A sprung flap covers a car charger's socket, and this piece carries it. Heights run forward from the socket's flange, positions from the socket's axis. The socket's flange is 73 mm across. Its 57 mm rim stands 7 mm high, with a 1.25 mm root radius and a 5 x 3 mm drain at the bottom that must stay open. M3 threads lie at (±23.5, ±23.5), 4 to 10 mm behind the flange. The flap is 75 mm across, its arm 27.2 mm wide; it turns on a 6 x 34 mm pin, 63 mm up and 9 mm forward, and must stop at 115 degrees against 10 N, 106.5 mm from the pin. Its spring needs a rest for a 1.3 mm leg, 4.2 mm below the pin's axis. Its 5 mm wide hook snaps 34.4 mm below the axis, under an edge 2.5 mm forward. The cover's recess is 81 mm wide, narrowing to a 74 mm round from 5 mm below the axis down, with a 35 mm neck ending 74 mm up, and 4 mm deep behind the flange. Outdoors; 20,000 a year.

Polycarbonate is tough in the cold, which suits a piece that takes a flap's slams. Injection moulding forms hinge, stop, catch edge and bezel together.

Two cheeks about 3 mm thick hold the pin. Their 5.98 mm holes grip it, and the arm runs between them with 0.4 mm each side. Above the pin an end wall stops the arm. The 10 N push becomes 10 x 106.5 / 8.1 = 131 N there. Even without help from the cheeks, the wall's root, 28 mm wide and 3.4 mm thick, sees about 25 MPa.

The neck reaches 37 mm past the flange, so a foot under its end stands on the recess's floor.

Behind the pin, a window's lower edge takes the spring's leg. Screw heads sit 4 mm down in the bezel, with 3 mm of plastic beneath them.

A 45 degree chamfer in the bore clears the root radius. Windows under the catch edge let the drain run out on both sides of the hook.

The model, in CadQuery:

```python
"""Hinge frame. The origin is on the socket's axis, 27 mm behind the front of its flange; y points up, z forward."""

from math import acos, atan2, cos, hypot, radians, sin, sqrt, tan
import cadquery as cq

WIDTH = 162
SHUT_OFF = 3  # draft of the drain's windows, where the mould's halves shut on each other
SEAL_FITTED = 1.7
RIM = 34
SEAT = 23
SOCKET_WALL = 2.5
DRAIN_W = 5
SOCKET_R = 28.5
FLANGE_R = 36.5
FLANGE = (SEAT + SEAL_FITTED, 27)
SOCKET_SCREWS = [(i * 23.5, j * 23.5) for i in (-1, 1) for j in (-1, 1)]
SCREW_CIRCLE = hypot(*SOCKET_SCREWS[0])
ROOT_R = SOCKET_WALL / 2  # where the socket's rim meets its flange
FLAP_R = 37.5
HINGE_Y, HINGE_Z, BARREL_R, ARM_W, ARM_TOP, OPEN = 63, 36, 7, 27.2, 40.5, 115
HOOD_R, HOOD_W, HOOD_END, HOOD_NECK, HOOD_FOOT, FRAME_TOP = 40.2, 34.4, 73.7, 46, -5, 30
STOP_Y = BARREL_R + 0.5
HOOD_TOP = HINGE_Z + (ARM_TOP - HINGE_Z - STOP_Y * sin(radians(OPEN))) / cos(radians(OPEN))
HINGE_SEAT = 5.98
SPRING_WIRE = 1.3
SPRING_R = 4.2
CATCH_Y = -34.4
CATCH_Z = 29.5
CATCH_W = 5


def level(z):
    return cq.Workplane("XY", origin=(0, 0, z))


def post(spots, d, root, tip, draft=0.0):
    """Round posts along z, d across at the tip and wider toward the root."""
    r = d / 2 + abs(tip - root) * tan(radians(draft))
    return level(root).pushPoints(spots).circle(r).extrude(tip - root, taper=draft)


def drafted(faces, height, draft):
    """Level faces extruded up or down by the height, narrowing by the draft."""
    return faces.wires().toPending().extrude(height, combine=False, taper=draft)


def block(at, size, root, tip, draft=0.5):
    """A rib or pad along z, of this size at the tip and wider toward the root."""
    grow = 2 * abs(tip - root) * tan(radians(draft))
    return level(root).center(*at).rect(size[0] + grow, size[1] + grow).extrude(tip - root, taper=draft)


def keyhole(r, width, end, z, foot=HOOD_FOOT):
    """The hood's outline: a half round that narrows into the hinge's neck."""
    touch = atan2(HOOD_NECK, width / 2) - acos(r / hypot(HOOD_NECK, width / 2))
    low, side = sqrt(r * r - foot * foot), width / 2
    x, y = r * cos(touch), r * sin(touch)
    run = 12 * tan(touch / 2)  # the neck's fillet, 12 in radius, along each of its lines
    neck_x, neck_y = side + run * sin(touch), HOOD_NECK - run * cos(touch)
    corner = (width - ARM_W) * 0.75
    return (
        level(z)
        .moveTo(low, foot)
        .threePointArc((r, 0), (x, y))
        .lineTo(neck_x, neck_y)
        .tangentArcPoint((side, HOOD_NECK + run), relative=False)
        .lineTo(side, end - corner)
        .tangentArcPoint((side - corner, end), relative=False)
        .lineTo(corner - side, end)
        .tangentArcPoint((-side, end - corner), relative=False)
        .lineTo(-side, HOOD_NECK + run)
        .tangentArcPoint((-neck_x, neck_y), relative=False)
        .lineTo(-x, y)
        .threePointArc((-r, 0), (-low, foot))
        .close()
    )


def under_arm(z, height):
    return level(z).polyline([(0, 0), (HOOD_R, HOOD_R), (-HOOD_R, HOOD_R)]).close().extrude(height)


def hinge_hole(d):
    return cq.Workplane("YZ").center(HINGE_Y, HINGE_Z).circle(d / 2).extrude(HOOD_W, both=True)


def frame_drain():
    """The drain's way under the hinge frame: it runs out on both sides of the catch."""
    drain = block((0, -SOCKET_R - 4), (3 * DRAIN_W, 11), FLANGE[1], CATCH_Z, SHUT_OFF)
    for side in (-1, 1):
        drain = drain.union(
            block((side * 1.4 * DRAIN_W, -SOCKET_R - 3), (DRAIN_W - 1, 12), FLANGE[1], CATCH_Z + 2, SHUT_OFF)
        )
    return drain


frame = post([(0, 0)], 2 * FLANGE_R - 0.4, FRAME_TOP, RIM, 1)  # bezel, flush with the socket's rim
notches = (
    level(RIM)
    .polarArray(SCREW_CIRCLE + 2, 45, 360, 4)
    .slot2D(4 + 6.1, 6.1)
    .extrude(-1)
    .union(under_arm(RIM, -1))
)
frame = frame.cut(drafted(notches.faces(">Z"), FRAME_TOP - RIM, 1))

hood = (
    keyhole(HOOD_R, HOOD_W, HOOD_END, FRAME_TOP)
    .extrude(HOOD_TOP - 1.5 - FRAME_TOP, taper=1)
    .faces(">Z")
    .wires()
    .toPending()
    .extrude(1.5, taper=35)
)
hood = hood.cut(
    keyhole(FLAP_R + 0.6, ARM_W + 1, HINGE_Y + STOP_Y, HOOD_TOP, HOOD_FOOT - 1).extrude(FRAME_TOP - HOOD_TOP, taper=1)
)
hood = hood.cut(  # it runs out toward its ends
    cq.Workplane("YZ")
    .polyline([(HOOD_FOOT - 1, FRAME_TOP + 2), (HOOD_FOOT + 12, HOOD_TOP + 1), (HOOD_FOOT - 1, HOOD_TOP + 1)])
    .close()
    .extrude(WIDTH / 2, both=True)
)
frame = frame.union(hood)

plate = keyhole(HOOD_R, HOOD_W, HOOD_END, FLANGE[1]).extrude(FRAME_TOP - FLANGE[1])
plate = plate.union(post([(0, 0)], 2 * FLANGE_R, FLANGE[1], FRAME_TOP))
frame = frame.union(plate)

hollows = (
    level(FLANGE[1])
    .circle(FLANGE_R - 2.2)
    .circle(SOCKET_R + 2.2)
    .extrude(1)
    .cut(level(FLANGE[1]).polarArray(SCREW_CIRCLE, 45, 360, 4).rect(10, 10).extrude(1))
    .cut(level(FLANGE[1]).center(0, CATCH_Y).rect(2 * DRAIN_W + 1, 10).extrude(1))
    .cut(under_arm(FLANGE[1], 1))
)
frame = frame.cut(drafted(hollows.faces("<Z"), RIM - 2 - FLANGE[1], 1))
frame = frame.union(block((0, HOOD_END - 1.6), (ARM_W - 4, 2), FLANGE[1], SEAT, 1))  # foot
for mouth, draft in ((RIM, 1), (FLANGE[1], 45)):  # the bore's chamfer clears the root of the socket's rim
    frame = frame.cut(post([(0, 0)], 2 * SOCKET_R + 0.4, mouth, FLANGE[1] + ROOT_R, draft))
frame = frame.cut(post(SOCKET_SCREWS, 3.4, FLANGE[1], FRAME_TOP))
frame = frame.cut(  # window for the barrel; the spring bears on its lower edge
    level(FLANGE[1])
    .center(0, HINGE_Y)
    .box(ARM_W + 0.6, 2 * SPRING_R + SPRING_WIRE, FRAME_TOP - FLANGE[1], centered=(True, True, False))
)
frame = frame.cut(
    level(FRAME_TOP - 1.5).center(0, HINGE_Y - 12).box(ARM_W + 0.6, 16, 1.5, centered=(True, True, False))
)
frame = frame.cut(frame_drain())
frame = frame.cut(block((0, CATCH_Y + 1.5), (CATCH_W + 2, 3), RIM, CATCH_Z, 4))
frame = frame.cut(hinge_hole(HINGE_SEAT))

result = frame
```
